On a small flying toy, a foam body of about 10 g sits over a plastic chassis. This cover holds the body down from above, through falls from 1 m.

Origin on the floor below the chassis centre; x aft, z up; mm.

- The foam seat falls toward the tail at 4.6° and lies at z 29.7 at x = 0. It spans x -25.8 to 28.1 and y ±15.9, with corners of R4.3.
- A raised foam spine enters from the front edge and must stay visible. Its half width is 5.1 up to x -18, 6.5 at x -15.3 and 4.8 at its end, x 19.1.
- Four chassis posts end at (-21, ±11.6, 31.5) and (23.8, ±11.6, 27.9), with level tops.
- Tapping screws 1.4 × 5 enter them; heads are 2.7 across and 1.16 high.
- Moulded walls must be at least 0.7 thick.

The cover has to press on soft foam evenly and still stop against hard posts. I make it a shallow PP tray turned upside down, injection moulded, with a 0.75 mm top and a 0.8 mm rim.

It is 2.2 mm high. The rim bites 0.3 mm into the foam before the screw seats land on the posts, so the foam is held without play and cannot be crushed by an eager screwdriver.

A slot open to the front lets the spine through and makes the plan a U. It clears the spine and the seat's edge by 0.3 mm.

At each corner a pocket 3.2 mm across sinks the screw head by 1 mm. Its 0.75 mm floor rests on the post and has a 1.7 mm hole. The corner bosses run into the rim, which stiffens them. The outer top edges are rounded by 0.8 mm, and a rib 0.3 mm high runs along each leg.

The model, in build123d:

```python
"""Top cover."""

import math
from build123d import *

COVER_X, COVER_HALF, COVER_Z, COVER_SLOPE, COVER_H, COVER_T = (-25.5, 27.8), 15.6, 31.6, 4.6, 2.2, 0.75
COVER_RIB_X, COVER_RIB_Y, COVER_RIB = (-14, 18), 9.5, (1.2, 0.3)
COVER_RIM = 0.8
COVER_SLOT = [(-30, 5.4), (-18, 5.4), (-15.3, 6.8), (19.4, 5.1)]
POSTS = [(x, y) for x in (-21, 23.8) for y in (-11.6, 11.6)]
HEAD_SINK = 1
HEAD_ROOM = 3.2
ROOF_Z = 24
CLEAR_D = 1.7


def tan(degrees):
    return math.tan(math.radians(degrees))


def both_sides(*shapes):
    return [s for shape in shapes for s in (shape, shape.mirror(Plane.XZ))]


def turned(outline, axis=Axis.Z):
    """A body of revolution from its half outline (r, z), or (x, r) about Axis.X."""
    with BuildPart() as part:
        with BuildSketch(Plane.XZ):
            with BuildLine():
                Polyline(*outline, close=True)
            make_face()
        revolve(axis=axis)
    return part.part


def cone(x, y, r, z0, z1, draft=0):
    """Radius r at z0, narrowing toward z1."""
    return Pos(x, y) * turned([(0, z0), (r, z0), (r - abs(z1 - z0) * tan(draft), z1), (0, z1)])


def block(x0, x1, y0, y1, z0, z1, draft=0, r=0):
    """A block of the given plan at z0, narrowing toward z1, with corners of radius r."""
    lean = abs(z1 - z0) * tan(draft)
    with BuildPart() as part:
        for z, less in ((z0, 0), (z1, lean)):
            with BuildSketch(Plane.XY.offset(z)):
                with Locations(((x0 + x1) / 2, (y0 + y1) / 2)):
                    if r:
                        RectangleRounded(x1 - x0 - 2 * less, y1 - y0 - 2 * less, r - less)
                    else:
                        Rectangle(x1 - x0 - 2 * less, y1 - y0 - 2 * less)
        loft(ruled=True)
    return part.part


def corner_pad(x, y, r, z0, z1, draft=0):
    """A screw boss of radius r that runs into the walls of its corner."""
    (x0, x1), (y0, y1) = (sorted((v - math.copysign(r, v), v + math.copysign(r + 4, v))) for v in (x, y))
    return block(x0, x1, y0, y1, z0, z1, draft, r)


def plate(outline, half):
    """An outline (x, z), half wide to each side."""
    with BuildPart() as part:
        with BuildSketch(Plane.XZ):
            with BuildLine():
                Polyline(*outline, close=True)
            make_face()
        extrude(amount=half, both=True)
    return part.part


def cover_z(x):
    return COVER_Z - x * tan(COVER_SLOPE)


def cover_slab(low, high):
    """What lies between two levels, measured from the top face of the cover."""
    return plate([(x, cover_z(x) + z) for x, z in ((-40, low), (40, low), (40, high), (-40, high))], 30)


def cover_plan(more):
    with BuildSketch() as plan:
        with Locations((sum(COVER_X) / 2, 0)):
            RectangleRounded(COVER_X[1] - COVER_X[0] + 2 * more, 2 * (COVER_HALF + more), 4 + more)
        slot = [(x - more * (x > 0), y - more) for x, y in COVER_SLOT]
        Polygon(*[(x, -y) for x, y in slot], *slot[::-1], align=None, mode=Mode.SUBTRACT)
    return plan.sketch


def post_top(x):
    return cover_z(x) - HEAD_SINK - COVER_T


def cover_hollow():
    with BuildPart() as part:
        extrude(offset(cover_plan(0), -COVER_RIM, kind=Kind.INTERSECTION, mode=Mode.PRIVATE), amount=50)
        add(cover_slab(-5, -COVER_T), mode=Mode.INTERSECT)
        add([corner_pad(x, y, HEAD_ROOM / 2 + COVER_T, 40, post_top(x)) for x, y in POSTS], mode=Mode.SUBTRACT)
    return part.part


with BuildPart() as part:
    extrude(cover_plan(0), amount=50)
    add(cover_slab(-COVER_H, 0), mode=Mode.INTERSECT)
    fillet(part.faces().sort_by(lambda f: f.normal_at().Z)[-1].edges().filter_by(lambda e: abs(e.center().Y) > COVER_SLOT[2][1] + 1 or e.center().X > COVER_X[1] - 1), 0.8)
    add(cover_hollow(), mode=Mode.SUBTRACT)
    (fore, aft), (wide, high) = COVER_RIB_X, COVER_RIB
    add(both_sides(Pos(0, COVER_RIB_Y) * plate([(x, cover_z(x) + z) for x, z in ((fore - 2, -high), (aft + 2, -high), (aft, high), (fore, high))], wide / 2)))
    add([cone(x, y, HEAD_ROOM / 2, cover_z(x) - HEAD_SINK, 40) for x, y in POSTS], mode=Mode.SUBTRACT)
    add([cone(x, y, CLEAR_D / 2, ROOF_Z, 40) for x, y in POSTS], mode=Mode.SUBTRACT)

result = part.part
```
